When one pole of a two-pole breaker trips, the other must follow. The piece wanted here links their two trip levers and turns with them.

Measure along its axis from the breaker's middle. The levers' hubs run from 2.5 to 22.1 mm on each side. Their bores are 4.2 mm with a flat 1.35 mm from the axis, and are filled with epoxy once both poles are latched. The piece turns in 4.2 mm holes in the case, and caps close the ends at ±23.7 mm.

It turns 4° and passes up to 50 N mm. The second latch lets go 2° before the first lever ends its stroke, so little twist may be lost. The poles differ by 240 V. Make it for 30,000 breakers a year.

It must insulate and yet be stiff in torsion, which rules out metal and makes a soft plastic risky. Pultruded glass fibre does both, and it comes as a D section, so each piece only needs sawing to length.

The section is 4 mm round with a flat 1.3 mm from the axis. That slips into the hubs' bores and case holes with 0.2 mm of play on the diameter. The flat keys both levers at the same angle, and the epoxy takes up what play is left.

Only the 5 mm between the hubs can twist freely. With a torsion constant of about 19 mm⁴ and a shear modulus taken as 3 GPa, 50 N mm gives 50 x 5/(3,000 x 19) = 0.004 rad, or 0.25°. That is small against the 2° in hand.

A length of 46.8 mm carries it through both outer walls and leaves 0.3 mm to each cap, so it can't bind endways.

The part in OpenSCAD (millimetres):

```openscad
// Trip rod.

$fn = 96;

TRIP_ROD = 4;
TRIP_ROD_FLAT = 1.3;
TRIP_ROD_LONG = 46.8;

// A round section with one flat, so far above its axis.
module flatted(diameter, flat) {
    difference() {
        circle(d = diameter);
        translate([-diameter, flat])
            square([2 * diameter, diameter - flat]);
    }
}

linear_extrude(height = TRIP_ROD_LONG, center = true)
    flatted(TRIP_ROD, TRIP_ROD_FLAT);
```
